Gripping face for two small air clamps on a sealed tape strip. One draws the strip forward 145 mm at a time; the other holds it still in between.

- The strip is 35 mm wide and 0.12 mm thick, and lies on a flat metal anvil. No adhesive is exposed.
- Copper foils, 14 mm wide, 124 mm long and 0.1 mm thick, are sealed in along its middle, one every 145 mm. The holding clamp closes on a foil, the drawing clamp between two.
- The piece is fixed under a flat jaw that measures 20 mm along the strip. Across the strip, the jaw reaches 43.8 mm to one side of the centre line and 20 mm to the other.
- The cylinder presses with 100 N. It reaches its end stop when the bare jaw is 1 mm above the anvil.
- The strip must not slip, and must not be marked.
- The workshop air may carry a little oil.
- Make 24 a year.

A metal jaw would mark thin tape and touch it only at high spots. A rubber face spreads the force and grips better. NBR stands the trace of oil.

The pad is 36 x 18 mm. It covers the full 35 mm of strip and stays 1 mm inside the jaw's edges along the strip. On plain strip, 100 N gives 100 / (35 × 18) = 0.16 MPa. Where a foil thickens the strip by 0.1 mm, the foil may carry it all: 100 / (14 × 18) = 0.40 MPa. Both are gentle.

Thickness follows from the cylinder's end stop. A pad of 1 mm or less would barely touch. At 2 mm, the clamp still closes after 1 mm of squeeze and wear.

It is a plain rectangle cut from sheet by laser and glued to the jaw, so no screw head can touch the strip.

The model, in CadQuery:

```python
"""Jaw pad."""

import cadquery as cq

STRIP_Z = 849
JAW_PAD = ((-18, 18), (-9, 9), (STRIP_Z, STRIP_Z + 2))

# The piece is built about the room's middle.
result = cq.Workplane("XY").box(*[b - a for a, b in JAW_PAD])
```
